- Carries the controller and the computer of a mobile robot between two posts, with a reset button beside them.
- Datum: centre of the controller's case; u to the right, v up, in mm.
- Posts: 19 mm wide, at u -152 and +168, with M4 threads at v 40 and 70 on each.
- Case: 124 x 100, held by M3 screws from inside it at u -40 and +40, v 0.
- Computer: ears with M3 screws at u -58 and +58, v 72.
- Reset button: 7 mm barrel at u 150, v 70.
- A frame bar crosses in front from v 100 upward.
- The units weigh 0.6 kg; a thumb presses with 30 N.
- Nuts behind the case and the computer can't be reached. Two a year, humid air.

Everything mounts on one plane, so this is a flat plate, laser cut and never bent. Since nuts can't be reached behind the two units, the plate itself has to hold their threads. In 3.04 mm of 5052-H32 an M3 thread has six turns, plenty for 0.6 kg.

A full rectangle would be mostly unused. I cut a T: a strip 50 mm high and 339 mm long from post to post, and a tongue 132 mm wide that goes down to v -24, past the case's screws. The lower part of the case simply overhangs. The strip's top at v 80 stays 20 mm under the frame bar.

The four M4 holes are 4.5 mm, which takes up the error between the posts. The button's hole is 7.2 mm, with its centre only 8.5 mm from the edge of a post, so a press hardly bends the plate. Corners have a 4 mm radius, and it is powder coated.

The part in FreeCAD (millimetres):

```python
"""Panel."""

import FreeCAD as App
import Part
from FreeCAD import Vector

TUBE = 19.05
HALF = TUBE / 2
SHEET = 3.04
CLEAR = {2: 2.4, 2.9: 3.4, 3: 3.4, 3.5: 3.5, 4: 4.5, 5: 5.5, 6: 6.6}
HOOP = 300
REAR_POST_Y = (-160, 20)
PANEL_Y, PANEL_Z = -148, 416
PANEL_BOLTS = [(y - PANEL_Y, z - PANEL_Z) for y in (-HOOP, REAR_POST_Y[1]) for z in (456, 486)]
RESET_AT, RESET_D = (150, 70), 7
CASE_SCREWS = [(-40, 0), (40, 0)]
COMPUTER, COMPUTER_SIZE = (0, 72), (106, 36, 40)
EAR = 5  # mounting ears of the bought electric units


def ear_screws(centre, size):
    u, v = centre
    return [(u - size[0] / 2 - EAR, v), (u + size[0] / 2 + EAR, v)]


def disc(d, z0, z1, at):
    return [Part.makeCylinder(d / 2, z1 - z0, Vector(u, v, z0)) for u, v in at]


def outline(points):
    return Part.Face(Part.makePolygon([Vector(u, v, 0) for u, v in [*points, points[0]]]))


def drill(points, d):
    """Holes for these screws: clearance, or the thread that they go into."""
    return disc(d, -1, SHEET + 1, points)


near, far = -HOOP - HALF - PANEL_Y, REAR_POST_Y[1] + HALF - PANEL_Y
part = outline([(near, 30), (-66, 30), (-66, -24), (66, -24), (66, 30), (far, 30), (far, 80), (near, 80)]).extrude(Vector(0, 0, SHEET))
part = part.makeFillet(4, [e for e in part.Edges if e.BoundBox.ZLength > SHEET / 2])

holes = disc(RESET_D + 0.2, -1, SHEET + 1, [RESET_AT])
holes += drill(PANEL_BOLTS, CLEAR[4])
holes += drill(CASE_SCREWS + ear_screws(COMPUTER, COMPUTER_SIZE), 3)

result = part.cut(holes)
Part.show(result)
```
